An energy chain carries cables to a brush trolley that runs 2 m along a beam. The chain's lower run needs something to lie on, behind the trolley's track.

Take heights from the track's underside, depths from its back face and lengths from the middle of the lane.
- The track's back is a flat steel wall, 90 mm high.
- The chain is 30 mm wide and high, and its centre runs 35 mm behind the wall. It is fixed at 740 mm; its loop reaches out to 1,837 mm.
- The chain's upper run passes 163 mm up.
- An arm on the trolley passes 80 mm behind the wall and 8 mm under the track.
- Chain and cables weigh about 3 kg. Wind must not push them off.
- Rain and wash water have to run out.
- 300 a year, two per gantry.

The chain must lie flat, stay in its lane and not stand in water. A channel open upward does this without any folding. It is S235, 70 mm wide, 40 mm high and 3 mm thick, sawn to 1,150 mm, welded by one side to the track's back and galvanised with it. That side covers 460 cm² of the track. Welded all round, it would shut in moisture that can burst the seam in the zinc bath, so the weld is made in short runs with gaps of 50 mm left open between them.

It reaches from 710 to 1,860 mm, so it starts 30 mm before the chain's fixed end and ends 23 mm past its loop. The floor is level with the track's underside, 8 mm above the trolley's arm. The outer side is 70 mm behind the wall and leaves the arm 10 mm.

Inside it is 64 mm wide, and its sides rise 37 mm above the floor, higher than the chain. The ends are open and let water out.

With a plain floor, nothing would hold the chain's fixed end: the trolley would drag the chain along and pull on its cables. So the floor has two 5.5 mm holes for the chain's end bracket, 16 mm apart across the lane and 15 mm from the tray's end, at 725 mm. Their M5 screws go in from below, where heads 3.5 mm high clear the trolley's arm by 4.5 mm. Whoever chooses the chain is asked for an end bracket to match, with its two M5 holes 16 mm apart and 15 mm before the chain's fixed end.

The other end has the same pair, at 1,845 mm and so beyond the loop. The tray then fits either side of the gantry, whichever way round it is welded on.

CAD program (FreeCAD, mm):

```python
"""Chain tray. It lies along z, from its end at 710 mm; y points up from the track's underside, and x = 0 is 35 mm behind the track's back."""

import FreeCAD as App
import Part
from FreeCAD import Vector

Y = Vector(0, 1, 0)
CHAIN_TRAY, CHAIN_TRAY_XS = {"w": 70, "h": 40, "wall": 3}, (710, 1860)  # the energy chains lie behind the track
BRACKET_HOLE, BRACKET_PITCH, BRACKET_IN = 5.5, 16, 15  # M5 screws of the chain's end bracket: hole, spacing across the floor, distance from the tray's end


def channel(stock, length):
    """A length of channel that stands on the XY plane, open towards +y."""
    w, h, wall = stock["w"], stock["h"], stock["wall"]
    outer = Part.makeBox(w, h, length, Vector(-w / 2, 0, 0))
    inner = Part.makeBox(w - 2 * wall, h, length, Vector(-w / 2 + wall, wall, 0))
    return outer.cut(inner)


def drill(shape, d, depth, along, points):
    """Holes that start at the points and run along a direction."""
    return shape.cut([Part.makeCylinder(d / 2, depth, p, along) for p in points])


stock = CHAIN_TRAY
length = CHAIN_TRAY_XS[1] - CHAIN_TRAY_XS[0]

bar = channel(stock, length)
bar = drill(bar, BRACKET_HOLE, stock["wall"], Y, [Vector(side * BRACKET_PITCH / 2, 0, z) for z in (BRACKET_IN, length - BRACKET_IN) for side in (-1, 1)])  # at both ends, so that one piece serves both sides

result = bar.removeSplitter()
Part.show(result)
```
